A 3 mm stainless rod comes out of the end of a robot joint's hollow motor shaft. It turns with the joint's output and must carry a disc magnet, 6 × 2.5, over a sensor chip.

Heights count from the chip's face. The magnet's near face belongs at 1.2, and its back and the rod's end at 3.7. The shaft's end, which spins at up to 1,600 rpm, is at 6.8. Sideways there is free room to a radius of 17.7, where the heads of the brake's screws begin. The rod's other end is an M2 thread in the output flange, and the rod has to be screwed in and out from here with a spanner, before the circuit board goes on. Nothing magnetic may sit near the magnet. The place is dry, and the forces are those of tightening an M2. Quantity: 240 a year.

One small turned head joins rod and magnet and gives the spanner its grip. Aluminium 6061 leaves the field alone.

The head is 10 in diameter and 4.5 high, from 1.7 to 6.2 above the chip. That keeps it 0.6 clear of the spinning shaft. A 3.05 bore from one side takes 2.5 mm of the rod, and a 6.05 bore from the other takes the magnet, both for bonding. The two bores meet at 3.7, so magnet and rod end touch there and no glue gap changes the height.

The magnet's pocket is 2 deep, so the magnet stands 0.5 out of it and is the nearest thing to the chip.

Two flats, 8 apart, are milled on the lower 2 mm. They leave almost 1 mm of wall beside the magnet, enough for the small torque of an M2 stud. The upper part stays round.

The part in build123d (millimetres):

```python
"""Magnet holder. The rod is screwed into the output flange, and out again, by the two flats of this head.

z = 0 is the joint's output face; the chip's face lies at z = -100.8.
"""

from build123d import *

SHIELD_LOW = -77
BRAKE_L = 14
BRAKE_LOW = SHIELD_LOW - BRAKE_L
SHAFT_LOW = BRAKE_LOW - 3
JOINT_STANDOFF = 25
JOINT_BOARD_TOP = SHIELD_LOW - JOINT_STANDOFF
MAGNET_D, MAGNET_T, MAGNET_LOW = 6, 2.5, JOINT_BOARD_TOP + 2.4  # 1.2 over the chip
ENCODER_ROD_D = 3
ENCODER_ROD_LOW = MAGNET_LOW + MAGNET_T


def chamfered(profile):
    """(diameter, z) points of a turned profile, from corners that may name a chamfer as their third size."""
    points = []
    for before, here, after in zip(profile[-1:] + profile, profile, profile[1:] + profile[:1]):
        for other in (before, after) if len(here) > 2 else (None,):
            step = Vector(other[0] / 2 - here[0] / 2, other[1] - here[1]).normalized() * here[2] if other else Vector()
            points.append((round(here[0] + 2 * step.X, 4), round(here[1] + step.Y, 4)))
    return points


def half_section(profile):
    return Face(Wire.make_polygon([(d / 2, 0, z) for d, z in chamfered(profile)]))


def block(x, y, z, mode=Mode.ADD):
    """A box between two values of each coordinate."""
    add(Solid.make_box(*(abs(b - a) for a, b in (x, y, z)), Plane((min(x), min(y), min(z)))), mode=mode)


HOLDER_D, HOLDER_FLATS, HOLDER_TOP, HOLDER_LOW = 10, 8, SHAFT_LOW - 0.6, ENCODER_ROD_LOW - 2
MAGNET_HOLDER = [(ENCODER_ROD_D + 0.05, HOLDER_TOP), (HOLDER_D, HOLDER_TOP, 0.3), (HOLDER_D, HOLDER_LOW, 0.2), (MAGNET_D + 0.05, HOLDER_LOW), (MAGNET_D + 0.05, ENCODER_ROD_LOW), (ENCODER_ROD_D + 0.05, ENCODER_ROD_LOW)]

with BuildPart() as holder:
    revolve(half_section(MAGNET_HOLDER), Axis.Z)
    for s in (1, -1):
        block((s * HOLDER_FLATS / 2, s * HOLDER_D), (-HOLDER_D, HOLDER_D), (HOLDER_LOW, ENCODER_ROD_LOW), Mode.SUBTRACT)

result = holder.part
```
